In a small tracked robot, this shaft takes the drive from a plastic gear to a ring gear inside the drive wheel. Measured along the shaft from the plastic gear's far face, that gear has a 1.97 mm bore up to 2.4 mm. A reamed zinc bearing, 2.5 mm across, runs from 2.5 to 8.6 mm. The ring gear has 32 teeth of module 0.5, shifted outward by 0.3 module, lies from 8.8 to 12.6 mm, and its centre is 5.5 mm off the shaft's. The wanted step is 3.2 to 1. At worst the shaft passes 9 mN·m with 3.4 N on the ring's teeth, and it turns at up to 1,550 rpm. The plastic gear can only be put on after the shaft is through its bearing. Each year 300,000 are needed.

A centre distance of 5.5 mm and 32 ring teeth leave 10 teeth for the pinion. I make pinion, collar, journal and gear seat as one piece, so no joint lies between teeth and bearing. Free-cutting brass turns and hobs fast and runs well in zinc.

The diameters step down from the toothed end, so the shaft enters its bearing from the wheel side. The teeth are 3.2 mm wide and shifted outward by 0.3 module, which thickens the roots of so small a pinion. The 3.6 mm collar is smaller than the 4.05 mm tooth root, so the hob can run out over it. It also takes the thrust one way, and stands 0.1 mm off the bearing.

The journal is 2.46 mm, 0.04 mm under its bore. The last 2.4 mm is 2 mm across and knurled to grip the plastic gear. At 9 mN·m it sees 16 × 9 / (π × 8) = 6 MPa in shear.

CAD program (build123d, mm):

```python
"""Output pinion. Pinion, thrust collar, journal and a knurled end for the plastic gear, in one piece. Z runs along the shaft toward the wheel; the plastic gear's far face lies at Z = 7.5."""

import functools
import math
from build123d import *

def sin(a): return math.sin(math.radians(a))


def cos(a): return math.cos(math.radians(a))


def tan(a): return math.tan(math.radians(a))


def polar(r, a): return Vector(r * cos(a), r * sin(a))


DRAFT = 0.7
RUNNING = 0.2
RING_PLANE = (16.3, 20.1)
GUARD_FACE = RING_PLANE[0] - RUNNING
POCKET_X = (6.9, 10)
MODULE, BACKLASH, SHIFT = 0.5, 0.1, 0.3
PINION_Z = 10
SECOND_PLANE = (7.5, 9.6)
LAST_PLANE = (16.5, 19.7)
JOURNAL_D = 2.46
KNURL_D = 2
COLLAR_D = 3.6
SHAFT_FLOAT = 0.1


def rod(d, z0, z1, at=(0, 0), draft=0, on=Plane.XY):
    """d across at z1, and wider toward z0 by the draft."""
    foot, high = Plane((*tuple(at)[:2], z0), x_dir=(1, 0, 0), z_dir=(0, 0, z1 - z0)), abs(z1 - z0)
    return on.location * (Solid.make_cone(d / 2 + high * tan(draft), d / 2, high, foot) if draft else Solid.make_cylinder(d / 2, high, foot))


def bosses(points, d, z0, z1, draft=DRAFT, on=Plane.XY):
    add([rod(d, z0, z1, p, draft, on) for p in points])


@functools.cache
def gear_outline(teeth, shift, ring=False):
    """Involute teeth of 20 degrees with round roots; one tooth points along X. ring: the room inside an inner gear, whose tips are shortened to clear the pinion's flanks."""
    pitch, step = MODULE * teeth / 2, 360 / teeth
    base, tip, root = pitch * cos(20), pitch + MODULE * (1 + shift + 0.2 * ring), pitch - MODULE * (1.25 - shift - 0.45 * ring)
    roll = lambda r: math.tan(a := math.acos(min(base / r, 1))) - a
    thick = MODULE * (math.pi / 2 + 2 * shift * tan(20)) + (BACKLASH if ring else -BACKLASH) / 2
    half = lambda r: math.degrees(thick / (2 * pitch) + roll(pitch) - roll(r))
    foot = root + (0.02 if ring else 0.12)
    radii = [foot + (tip - foot) * k / 5 for k in range(6)]
    edges = []
    for a in (k * step for k in range(teeth)):
        rise, fall = [polar(r, a - half(r)) for r in radii], [polar(r, a + half(r)) for r in radii[::-1]]
        edges += [Edge.make_spline(rise), Edge.make_line(rise[-1], fall[0]), Edge.make_spline(fall),
                  Edge.make_three_point_arc(fall[-1], polar(root, a + step / 2), polar(radii[0], a + step - half(radii[0])))]
    return Face(Wire(edges))


def teeth(count, shift, z0, z1):
    with BuildSketch(Plane.XY.offset(z0)) as outline:
        add(gear_outline(count, shift))
    extrude(outline.sketch, amount=z1 - z0)


SHOULDER, COLLAR = POCKET_X[1] - SHAFT_FLOAT, GUARD_FACE + SHAFT_FLOAT

with BuildPart() as pinion:
    bosses([(0, 0)], KNURL_D, SECOND_PLANE[0], SHOULDER, 0)
    chamfer(pinion.edges().sort_by(Axis.Z)[0], 0.2)
    bosses([(0, 0)], JOURNAL_D, SHOULDER, COLLAR, 0)
    bosses([(0, 0)], COLLAR_D, COLLAR, LAST_PLANE[0], 0)
    teeth(PINION_Z, SHIFT, *LAST_PLANE)

result = pinion.part
```
